- Ends a bendable lamp neck and fixes it to a plastic part. One at each end of the neck, so 100,000 a year.
- Neck: a wound steel tube, 7.1 mm outside and 3.6 mm bore, that unwinds if its end is not held.
- Datum: the plastic part's outer face, flat over at least 8.5 mm across. Through it runs a hole 10.5 mm long, 6.1 mm round with flats 5.1 mm apart at its narrowest.
- Behind the hole goes a ring nut, M6 × 0.75, 8 mm across and 2 mm thick, brass with chrome over nickel.
- A twin cord, 3.0 × 1.5 mm, is pulled through the middle.
- The joint carries 0.5 N m in bending or twist.
- Salt splashes reach the nut's thread, so touching metals should match. The outside is on show.

The neck has to be gripped all round without a loose part, so I swage a sleeve onto it. That needs a ductile metal: brass C260, turned from bar.

The sleeve is 8.5 mm across, and its bore closes to 6.9 mm on the 7.1 mm tube over 12 mm. Its mouth is rounded down to 7.5 mm.

Below the shoulder, a 6 mm nipple with two milled flats, 5 mm apart, fills the hole and carries twist. It is 13.5 mm long: 10.5 for the hole, 2 for the nut and 1 to spare. The thread covers the last 5 mm, so it starts inside the hole and the nut can always pull tight.

A 3.4 mm bore passes the cord, with a chamfer where the cord enters or leaves. Even a plain 5 mm tube with that bore would see only 52 MPa at 0.5 N m. Chrome over nickel matches the nut.

The model, in OpenSCAD:

```openscad
// Ferrule. As swaged on the neck; the blank has a wider bore, and its sleeve is as much wider.

$fn = 96;
eps = 0.01;

BOSS_L = 8.5;
END_WALL = 2;
NECK_D = 7.1;
NECK_GRIP = 12;
FERRULE_D = 8.5;
FERRULE_L = 14.5;
FERRULE_MOUTH_D = 7.5;
FERRULE_NOSE_L = 1.5;
FERRULE_NOSE_R = 2.5;
CRIMPED_D = NECK_D - 0.2;
NIPPLE_D = 6;
NIPPLE_AF = 5;
NIPPLE_BORE = 3.4;
SEAT_L = BOSS_L + END_WALL;
NIPPLE_L = SEAT_L + 3;
NIPPLE_CHAMFER = 0.5;
BORE_CHAMFER = 0.3;
bore = CRIMPED_D;

sleeve_r = (FERRULE_D + bore - CRIMPED_D) / 2;
mouth_r = (FERRULE_MOUTH_D + bore - CRIMPED_D) / 2;

// Points between p and q on an arc of radius r that bulges to the left of p -> q
function arc_between(p, q, r, steps = 16) =
    let (
        chord = q - p,
        half = norm(chord) / 2,
        mid_angle = atan2(chord[0], -chord[1]),
        half_angle = asin(half / r),
        centre = (p + q) / 2
            - sqrt(r * r - half * half) * [cos(mid_angle), sin(mid_angle)]
    )
    [for (i = [1 : steps - 1])
        let (a = mid_angle + half_angle * (1 - 2 * i / steps))
        centre + r * [cos(a), sin(a)]];

module nipple() {
    intersection() {
        rotate_extrude()
            polygon([
                [0, -NIPPLE_L],
                [NIPPLE_D / 2 - NIPPLE_CHAMFER, -NIPPLE_L],
                [NIPPLE_D / 2, -NIPPLE_L + NIPPLE_CHAMFER],
                [NIPPLE_D / 2, eps],
                [0, eps]
            ]);
        translate([-FERRULE_D / 2, -NIPPLE_AF / 2, -NIPPLE_L - eps])
            cube([FERRULE_D, NIPPLE_AF, NIPPLE_L + 3 * eps]);
    }
}

module sleeve() {
    mouth = [mouth_r, FERRULE_L];
    shoulder = [sleeve_r, FERRULE_L - FERRULE_NOSE_L];
    rotate_extrude()
        polygon(concat(
            [mouth],
            arc_between(mouth, shoulder, FERRULE_NOSE_R),
            [shoulder, [sleeve_r, 0], [0, 0], [0, FERRULE_L]]
        ));
}

module ferrule() {
    difference() {
        union() {
            nipple();
            sleeve();
        }
        translate([0, 0, FERRULE_L - NECK_GRIP])
            cylinder(h = NECK_GRIP + eps, d = bore);
        translate([0, 0, -NIPPLE_L - eps])
            cylinder(h = NIPPLE_L + FERRULE_L - NECK_GRIP + 2 * eps, d = NIPPLE_BORE);
        translate([0, 0, -NIPPLE_L - eps])
            cylinder(
                h = BORE_CHAMFER + eps,
                r1 = NIPPLE_BORE / 2 + BORE_CHAMFER + eps,
                r2 = NIPPLE_BORE / 2
            );
    }
}

ferrule();
```
